Between the two stages of a gear unit turns a short shaft. It takes torque from a wheel at its rear and passes it on through teeth near its middle. Distances run from its front end.

- Bearings 6203 (17 × 40 × 12 mm): 0 to 12 mm and 48 to 60 mm.
- Driven wheel: 49 teeth, normal module 1.75, left-hand helix, 25 mm wide, middle at 29.5 mm, axis 62 mm away; it must turn at 1/2.45 of this shaft's speed.
- Loose spacer, bore 17.1 mm: 60 to 68 mm.
- Driving wheel: bore 16 mm, key 5 × 5 × 14, 68 to 84 mm, pressed on last and held by a retaining ring.
- The shaft slides into the housing from the front, through a 40 mm bore.
- Peak torque 23.4 N m, 2,175 rpm, in oil.
- Seats can be ground, teeth cannot.
- 3,000 a year.

The mate asks for 49 / 2.45 = 20 teeth, right-handed at 13.15°. Their tips stand at 39.4 mm, so the teeth just pass the 40 mm bore.

Their root circle is 31.6 mm. A separate pinion on a 23 mm seat would keep only 4.3 mm under the teeth, before any keyway. So the teeth are cut on the shaft itself. They are 27 mm wide, 1 mm more than the mate at each end.

That makes the whole shaft 16MnCr5: turned, keyway milled, hobbed, case-hardened, and ground on its seats between centres. Collars of 23 mm beside the teeth stop both bearings.

Behind the rear bearing the shaft drops from 17 to 16 mm, so that the bearing slides over the wheel's seat. That seat is 16.025 mm for the press, then 15.95 mm from 79.5 mm on. The wheel can thus be set on its key by hand before it is pressed home.

CAD program (FreeCAD, mm):

```python
"""Countershaft, along Z from its front end at z = 0 toward its rear.

Names that end in _AT are distances behind the gear housing's output face, which lies 24 mm ahead of that end.
"""

import FreeCAD as App
import Part
from FreeCAD import Vector
from math import acos, atan, cos, degrees, hypot, pi, radians, sin, tan

CENTRES = 62  # from this shaft's axis to the driven wheel's
LEAD_IN = 0.6
COUNTER_PRESS = 0.025
SEAT_LEAD = 0.05
JOURNAL_PRESS = 0.01
KEY_PRESS = 0.02
RING_PLAY, STACK_PLAY = 0.1, 0.15  # a retaining ring in its groove, and behind the pressed pieces that it backs up
RELIEF_WIDTH, RELIEF_DEPTH = 2, 0.3  # grinding relief at a shoulder
BEARINGS = {6207: (35, 72, 17), 6205: (25, 52, 15), 6204: (20, 47, 14), 6203: (17, 40, 12)}  # bore, outside, width
JOURNAL = {number: size[0] + JOURNAL_PRESS for number, size in BEARINGS.items()}
SHAFT_RINGS = {25: (23.9, 1.2, 3), 16: (15.2, 1, 2.2), 15: (14.3, 1, 2.2)}  # DIN 471: groove, thickness, width
COUNTER_KEY = (5, 5, 14, 3)
CENTRE = 5  # mouth of the centres that the shafts are ground between
FIRST_WHEEL = (1.75, 40, 16, 1, 29)
COUNTER_PINION = (1.75, 20, 27, 1, 49)
THINNING = 0.055
FIRST_MESH_AT, SECOND_MESH_AT = 100, 53.5
FIRST_BORE = 16
COUNTER_AT, COUNTER_BEARING_AT, COUNTER_TAIL_AT, COUNTER_COLLAR = 24, 72, 111.5, 23
COUNTER_COLLAR_AT = COUNTER_AT + BEARINGS[6203][2]
COUNTER_PINION_AT = SECOND_MESH_AT - COUNTER_PINION[2] / 2
COUNTER_SPACER_AT = COUNTER_BEARING_AT + BEARINGS[6203][2]
FIRST_WHEEL_AT = FIRST_MESH_AT - FIRST_WHEEL[2] / 2
FIRST_KEY_AT = FIRST_MESH_AT - 0.5
FIRST_LEAD_AT = FIRST_KEY_AT + (COUNTER_KEY[2] - COUNTER_KEY[0]) / 2 - 0.5
COUNTER_RING_AT = FIRST_WHEEL_AT + FIRST_WHEEL[2] + STACK_PLAY


def helix(gear):
    """The helix angle that brings a pair to the common centre distance; right-handed is positive."""
    module, teeth, _, hand, mate = gear
    return hand * degrees(acos(module * (teeth + mate) / (2 * CENTRES)))


def pitch_d(gear):
    return gear[0] * gear[1] / cos(radians(helix(gear)))


def tip_d(gear):
    return pitch_d(gear) + 2 * gear[0]


def lead(gear):
    return pi * pitch_d(gear) / tan(radians(helix(gear)))


def measured_from(origin, corners):
    """Corners (diameter, distance behind the output face, chamfer) in the frame of a piece that starts at origin."""
    return [(d, at - origin, *edge) for d, at, *edge in corners]


COUNTERSHAFT = measured_from(COUNTER_AT, [
    (0, COUNTER_AT), (JOURNAL[6203], COUNTER_AT, LEAD_IN), (JOURNAL[6203], COUNTER_COLLAR_AT), (COUNTER_COLLAR, COUNTER_COLLAR_AT, 0.3), (COUNTER_COLLAR, COUNTER_PINION_AT),
    (tip_d(COUNTER_PINION), COUNTER_PINION_AT, LEAD_IN), (tip_d(COUNTER_PINION), COUNTER_PINION_AT + COUNTER_PINION[2], LEAD_IN),
    (COUNTER_COLLAR, COUNTER_PINION_AT + COUNTER_PINION[2]), (COUNTER_COLLAR, COUNTER_BEARING_AT, 0.3), (JOURNAL[6203], COUNTER_BEARING_AT),
    (JOURNAL[6203], COUNTER_SPACER_AT + 4, 0.3), (FIRST_BORE + COUNTER_PRESS, COUNTER_SPACER_AT + 4), (FIRST_BORE + COUNTER_PRESS, FIRST_LEAD_AT),
    (FIRST_BORE - SEAT_LEAD, FIRST_LEAD_AT), (FIRST_BORE - SEAT_LEAD, COUNTER_TAIL_AT, LEAD_IN), (0, COUNTER_TAIL_AT)])
COUNTER_GROOVES = measured_from(COUNTER_AT, [
    (17 - 2 * RELIEF_DEPTH, COUNTER_COLLAR_AT - RELIEF_WIDTH, RELIEF_WIDTH), (17 - 2 * RELIEF_DEPTH, COUNTER_BEARING_AT, RELIEF_WIDTH),
    (FIRST_BORE - 2 * RELIEF_DEPTH, COUNTER_SPACER_AT + 4, RELIEF_WIDTH), (SHAFT_RINGS[16][0], COUNTER_RING_AT - RING_PLAY, SHAFT_RINGS[16][1] + RING_PLAY)])
COUNTER_KEYWAYS = [(COUNTER_KEY, FIRST_BORE, FIRST_KEY_AT - COUNTER_AT)]


def chamfered(corners):
    """An outline of corners (diameter, z, chamfer) as points (diameter, z), with its chamfers cut."""
    points = []
    for k, (d, z, *edge) in enumerate(corners):
        for other in (corners[k - 1], corners[(k + 1) % len(corners)]) if edge else ():
            share = edge[0] / hypot((other[0] - d) / 2, other[1] - z)
            points.append((d + (other[0] - d) * share, z + (other[1] - z) * share))
        if not edge:
            points.append((d, z))
    return points


def half_section(corners):
    points = [Vector(d / 2, 0, z) for d, z in chamfered(corners)]
    return Part.Face(Part.makePolygon(points + points[:1]))


def revolved(section):
    return section.revolve(Vector(0, 0, 0), Vector(0, 0, 1), 360)


def band(inner, outer, z, width):
    """The half section of a plain ring."""
    return half_section([(inner, z), (outer, z), (outer, z + width), (inner, z + width)])


def polar(radius, angle):
    return Vector(radius * cos(radians(angle)), radius * sin(radians(angle)), 0)


def spline(points):
    curve = Part.BSplineCurve()
    curve.interpolate(points)
    return curve.toShape()


def gear_teeth(gear, start):
    """Helical involute teeth, 20 degrees, from z = start; one tooth lies on +X at the middle of the face."""
    module, teeth, width, _, _ = gear
    slant, radius = cos(radians(helix(gear))), pitch_d(gear) / 2
    pressure = atan(tan(radians(20)) / slant)
    base, root, tip = radius * cos(pressure), radius - 1.25 * module, radius + module + 0.2
    twist = 360 * width / lead(gear)

    def half_angle(r):
        roll = acos(min(base / r, 1))
        return degrees(pi / (2 * teeth) - THINNING / (2 * radius) + tan(pressure) - pressure - tan(roll) + roll)

    radii = [root + (tip - root) * k / 6 for k in range(7)]
    edges = []
    for k in range(teeth):
        middle = 360 * k / teeth - twist / 2
        rising = [polar(r, middle - half_angle(r)) for r in radii]
        falling = [polar(r, middle + half_angle(r)) for r in reversed(radii)]
        edges += [
            spline(rising),
            Part.LineSegment(rising[-1], falling[0]).toShape(),
            spline(falling),
            Part.Arc(falling[-1], polar(root, middle + 180 / teeth), polar(root, middle + 360 / teeth - half_angle(root))).toShape()]

    # a straight sweep, turned by a helix beside it
    sweep = Part.BRepOffsetAPI.MakePipeShell(Part.makePolygon([Vector(0, 0, 0), Vector(0, 0, width)]))
    sweep.setAuxiliarySpine(Part.Wire(Part.makeHelix(lead(gear), width, 1).Edges), False, 0)
    sweep.add(Part.Wire(edges))
    sweep.build()
    sweep.makeSolid()
    return sweep.shape().translated(Vector(0, 0, start))


def key_slot(key, d, z):
    """The space of a keyway on +X, from its floor outward, with its length along the shaft."""
    floor, r = d / 2 - key[3], (key[0] - KEY_PRESS) / 2
    low, high = z - key[2] / 2 + r, z + key[2] / 2 - r
    outline = Part.Wire([
        Part.LineSegment(Vector(floor, r, low), Vector(floor, r, high)).toShape(),
        Part.Arc(Vector(floor, r, high), Vector(floor, 0, high + r), Vector(floor, -r, high)).toShape(),
        Part.LineSegment(Vector(floor, -r, high), Vector(floor, -r, low)).toShape(),
        Part.Arc(Vector(floor, -r, low), Vector(floor, 0, low - r), Vector(floor, r, low)).toShape()])
    return Part.Face(outline).extrude(Vector(key[1], 0, 0))


def stepped_shaft(outline, grooves, keyways):
    shaft = revolved(half_section(outline))
    for d, z, width in grooves:
        shaft = shaft.cut(revolved(band(d, d + 4, z, width)))
    for key, d, z in keyways:
        shaft = shaft.cut(key_slot(key, d, z))
    return shaft.removeSplitter()


def centre_hole(mouth, z, way):
    """The half section of a 60 degree centre in a shaft's end."""
    return half_section([(0, z), (mouth, z), (0, z + way * mouth / 2 / tan(radians(30)))])


start = COUNTER_PINION_AT - COUNTER_AT
shaft = stepped_shaft(COUNTERSHAFT, COUNTER_GROOVES, COUNTER_KEYWAYS)
tooth_spaces = revolved(band(COUNTER_COLLAR + 4, 50, start, COUNTER_PINION[2])).cut(gear_teeth(COUNTER_PINION, start))
shaft = shaft.cut(tooth_spaces)
shaft = shaft.cut(revolved(centre_hole(CENTRE, 0, 1)))
shaft = shaft.cut(revolved(centre_hole(CENTRE, COUNTERSHAFT[-1][1], -1)))

result = shaft
Part.show(result)
```
